A child presses this button on a tricycle's lamp housing to start the lights and a tune.

Datum: the tip of the switch's plunger at rest; distances run outwards from it.

- Switch: 1.6 N to press, 0.25 mm of travel, and it returns by itself.
- Opening: an oval 35.5 mm wide and 13.5 mm high at the housing's inner collar face, 4.9 mm out. It narrows outwards by 1.5° a side.
- The housing's curved outer face is about 18 mm out at the middle.
- Inside, a 5.8 mm screw boss stands 23 mm to one side and 3 mm above the button's centre.
- The button goes in from inside and must not come out through the opening, even when picked at. It must not jam when pressed at one end.
- Used outdoors by children from two years; 50,000 a year.

The switch already has its own return spring, so the button only has to pass on a short push and stay captive. It is an ABS moulding, the usual choice for a stiff part with a good visible face.

The body follows the tapered opening with 0.2 mm of gap all round, enough to slide. Its face copies the housing's curve and stands 0.8 mm proud. After the 0.25 mm of travel it can still be felt.

Two ears make the foot 38.5 mm wide, 1.5 mm more than the opening on each side. They catch behind the collar and still pass the screw boss. At rest they have 0.3 mm of play, so the collar never holds the switch down.

The button is hollow, with 1.5 mm sides and a 2 mm face, to avoid sink marks. A central post, 2.4 mm across at its tip, reaches down to the plunger. It is a cross of two ribs, 3 mm wide and 1.2 mm thick where they meet the 2 mm face. A solid post would be 3 mm thick there, 1 mm more than the face itself, and a sink mark would show in the middle of the button. The ribs have 60% of the face's thickness; where they cross, the plastic is 1.7 mm through, still less than the face.

The part in CadQuery (millimetres):

```python
"""Button. Drawn lying on the switch's plunger, with play between its ears and the collar.

y runs up the housing and z outwards; the plunger's tip, the brief's datum, is at (0, 437, 38.6).
"""

import math
import cadquery as cq

POD_WALL = 2
POD = [  # height, half width, depth in front, depth behind, squareness
    (304, 25.5, 20, 25, 1), (312, 31.5, 26.5, 30, 1), (322, 34.5, 30, 33, 1), (336, 35, 31, 33, 1), (352, 35, 31.5, 33, 1), (368, 35, 32, 33, 1),
    (384, 35.5, 33, 33, 1), (397, 37, 35.5, 34, 0.9), (406, 41.5, 42, 38.5, 0.7), (413, 48, 51, 45, 0.5), (420, 52.5, 58, 49.5, 0.4),
    (428, 54, 60.5, 51, 0.3), (436, 52.5, 57.5, 50, 0.2), (444, 47.5, 50, 46.5, 0.1), (452, 40, 39.5, 40, 0)]
BUTTON_AT, BUTTON, BUTTON_SEAT = 437, (17, 6), 43.5
BUTTON_PLAY = 0.3
BOARD_T = 1.6
SOUND_Z = 32
SWITCH_H = 5


def tan(degrees):
    return math.tan(math.radians(degrees))


def post(d, root, tip, draft):
    """A boss or core pin along Z, d across at its tip and wider toward its root."""
    wide = d / 2 + abs(tip - root) * tan(draft)
    return (
        cq.Workplane("XZ")
        .polyline([(0, root), (wide, root), (d / 2, tip), (0, tip)])
        .close()
        .revolve(360, (0, 0, 0), (0, 1, 0))
    )


FRONT = 2


def pod_body(half, wall=0):
    """One half of the pod as a lump; with a wall, the room in it."""
    sections = []
    for k, row in enumerate(POD):
        before, after = POD[max(k - 1, 0)], POD[min(k + 1, len(POD) - 1)]
        w, d = (row[i] - wall * math.hypot(1, (after[i] - before[i]) / (after[0] - before[0])) for i in (1, half))
        y, full, base = row[0], row[4], -wall / 2
        side = [(w, base), (0.975 * w, (0.65 + 0.41 * full) * d), ((0.52 + 0.45 * full) * w, (1.275 - 0.205 * full) * d)]
        points = [(x, y, z) for x, z in side] + [(-x, y, z) for x, z in reversed(side)]
        curve = cq.Edge.makeBezier([cq.Vector(*p) for p in points])
        sections.append(cq.Wire.assembleEdges([curve, cq.Edge.makeLine(curve.endPoint(), curve.startPoint())]))
    return cq.Workplane(obj=cq.Solid.makeLoft(sections))


def button_oval(grow, root, tip):
    (a, b), lean = BUTTON, abs(tip - root) * tan(1.5)
    return (
        cq.Workplane("XY", origin=(0, BUTTON_AT, root))
        .ellipse(a + grow + lean, b + grow + lean)
        .workplane(offset=tip - root)
        .ellipse(a + grow, b + grow)
        .loft()
    )


proud, foot, board = (0, 0, 0.8), BUTTON_SEAT - BUTTON_PLAY - 1.5, SOUND_Z + BOARD_T

button = button_oval(0, foot, 65).intersect(pod_body(FRONT).translate(proud))

ears = cq.Workplane("XY", origin=(0, BUTTON_AT, foot)).rect(2 * BUTTON[0] + 4.5, 6).extrude(1.5)
button = button.union(ears)

room = button_oval(-1.5, foot - 0.5, 65).intersect(pod_body(FRONT, POD_WALL).translate(proud))
button = button.cut(room)

# The post is a cross of two ribs, 1.2 mm thick at the face, where a solid one would leave a sink mark
tip, thin = board + SWITCH_H, 0.9
thick = thin + 2 * (65 - tip) * tan(0.5)
rib = cq.Workplane("XZ").polyline([(-thick / 2, 65), (thick / 2, 65), (thin / 2, tip), (-thin / 2, tip)]).close().extrude(2, both=True)
cross = rib.union(rib.rotate((0, 0, 0), (0, 0, 1), 90))
presser = post(2.4, 65, tip, 1).intersect(cross).translate((0, BUTTON_AT, 0)).intersect(pod_body(FRONT))
button = button.union(presser)

result = button
```
